- Conductor from a main fuse to a contactor in a 1000 V battery control box: 100 A continuous, 6 kA for the moment of a short circuit.
- Datum: the fuse's rear bolt axis, at the top of the insulator below it. y runs toward the contactor, z up.
- At the datum, the fuse's tag lies on top of the conductor; one M6 bolt clamps both to the insulator. The tag ends at y 10.
- Contactor pole: M6, at y 64, z 25, facing up. Positions vary by up to 1.5 mm.
- The contactor's can begins at y 53, its top at z 22. A barrier stands at y 78.
- The other pole's parts begin 25 mm to one side. Its conductor runs parallel, 54 mm away.
- Fitters may touch it with tools. 3,000 a year.

Both joints face up and differ by 25 mm in height, so a flat bar with one step connects them. Copper carries the current in a small section: 20 × 3.04 mm is 61 mm², or 1.6 A/mm² at 100 A. Beside a bolt hole 41 mm² remains, 2.4 A/mm², over a few millimetres only.

A short circuit pushes the two conductors apart with about 2 × 10⁻⁷ × 6000² / 0.054 × 0.084 = 11 N, which the bolts hold easily.

The step stands at y 25 to 28, clear of the fuse's tag and well before the contactor's can. The bar ends at y 74, short of the barrier. One hole is round, 6.4 mm; the other is a slot with 3 mm of play, so tolerances do not pull on the contactor's pole.

Laser cutting and two bends suit 3,000 a year. The bar is tinned for its contacts, then insulated with epoxy except at the bolted faces.

The part in build123d (millimetres):

```python
"""Plus contactor bar."""

from build123d import *

LUG_HOLE = 6.4
LUG_PLAY = 3  # one hole of each bolted bar is a slot
MINUS_X, PLUS_X = -160, -106
FUSE_PITCH = 100
DECK_Z = 16
INSULATOR_H = 35
BAR_W = 20
BAR_T = 3.04
BAR_STEP = 36
BAR_Z = DECK_Z + INSULATOR_H
FUSE_Y = 115
FUSE_END_Y = FUSE_Y + FUSE_PITCH
CONTACTORS = [(MINUS_X, 370), (PLUS_X, 295)]
CONTACTOR_H = 60
CONTACTOR_POLES = 32


def folded(points, t, r=None):
    """The section of a sheet: one face follows the points, the metal lies to their left, bends have the inside radius r."""
    path = [Vector(*p) for p in points]
    ways = [(b - a).normalized() for a, b in zip(path, path[1:])]
    lefts = [Vector(-w.Y, w.X) for w in ways]
    other = [p + (a + b) * (t / (1 + a.dot(b))) for p, a, b in zip(path, [lefts[0], *lefts], [*lefts, lefts[-1]])]
    with BuildSketch() as section:
        Polygon(*path, *other[::-1], align=None)
        for k in range(1, len(path) - 1):
            outside, inside = (path[k], other[k]) if ways[k - 1].cross(ways[k]).Z > 0 else (other[k], path[k])
            fillet(section.vertices().sort_by_distance(inside)[0], r or t)
            fillet(section.vertices().sort_by_distance(outside)[0], (r or t) + t)
    return section.sketch


def bosses(plane, points, d, height, mode=Mode.ADD, taper=0):
    """Round bosses that stand on a plane."""
    with BuildSketch(plane) as circles:
        with Locations(*points):
            Circle(d / 2)
    extrude(circles.sketch, height, taper=taper, mode=mode)


def holes(plane, points, d, depth):
    bosses(plane, points, d, depth, Mode.SUBTRACT)


def lug_slot(y, z, t):
    """Slot along y for an M6 bolt, in a bar that lies on z."""
    with BuildSketch(Plane.XY.offset(z)) as slot:
        with Locations((0, y)):
            SlotCenterToCenter(LUG_PLAY, LUG_HOLE, rotation=90)
    extrude(slot.sketch, t, mode=Mode.SUBTRACT)


MIDDLE = [(0, 0)]
CONTACTOR_Z = DECK_Z + CONTACTOR_H
pitch = CONTACTORS[1][1] - CONTACTOR_POLES / 2 - FUSE_END_Y
rise = CONTACTOR_Z - BAR_Z

end = BAR_W / 2
with BuildPart() as piece:
    path = [(-end, 0), (pitch - BAR_STEP, 0), (pitch - BAR_STEP, rise), (pitch + end, rise)]
    extrude(Plane.YZ * folded(path, BAR_T), BAR_W / 2, both=True)
    ends = piece.edges().filter_by(Axis.Z).group_by(Axis.Y)
    fillet(ends[0] + ends[-1], 3)
    holes(Plane.XY, MIDDLE, LUG_HOLE, BAR_T)
    lug_slot(pitch, rise, BAR_T)

result = piece.part
```
